An articulated drill rig's front frame ends in a bulkhead, from which a horizontal tongue reaches back to the upper steering pin; this part stiffens that tongue from below against 20 kN up or down at the pin. With the bulkhead's rear face and the tongue's underside as datums, the pin is 470 mm behind the bulkhead; the tongue is 20 mm thick and 480 mm wide at its root, tapering to 190 mm at the pin; a steering plate lies 102.5 mm below it and reaches 150 mm back at the middle; and the other frame's fork eye, of 85 mm radius, swings round the pin. Forty a year, in mud.

Taken alone, the tongue would see 20 kN × 0.47 m = 9.4 kN m at its root. Its modulus there is 480 × 20² / 6 = 32,000 mm³, so the stress would be 294 MPa, too close to yield for a load that comes with every bump.

An upright plate on the centreline turns it into a T. With 20 mm S355 filling the full 102.5 mm down to the steering plate, the modulus rises to about 83,000 mm³ and the stress falls to 113 MPa. The rib also joins the two plates.

Bending fades toward the pin, so behind the steering plate the lower edge slopes up and leaves 15 mm at the tip. The highest stress is near there, about 200 MPa, because the rib is shallow and the tongue narrower; it is still well under yield. The rib ends 360 mm from the bulkhead, 110 mm short of the pin, which keeps 25 mm from the fork's eye at any steering angle. It is a flat laser-cut piece.

The model, in CadQuery:

```python
"""Tongue rib. x runs back from the front axle and y up from the ground: the bulkhead's rear face is x = 780, the tongue's underside y = 1000. The rig's centreline is z = 10."""

import cadquery as cq

HEAVY = 20
EYE_HALF = 27.5
LUG_HALF = EYE_HALF + HEAVY
FRONT_END = 760
HINGE_Z = (1010, 460)
STEER_Z = 850

plate = (
    cq.Workplane("XY")
    .polyline([
        (FRONT_END + HEAVY, STEER_Z + LUG_HALF),
        (930, STEER_Z + LUG_HALF),
        (1140, 985),
        (1140, HINGE_Z[0] - HEAVY / 2),
        (FRONT_END + HEAVY, HINGE_Z[0] - HEAVY / 2),
    ])
    .close()
    .extrude(HEAVY)
)

result = plate
```
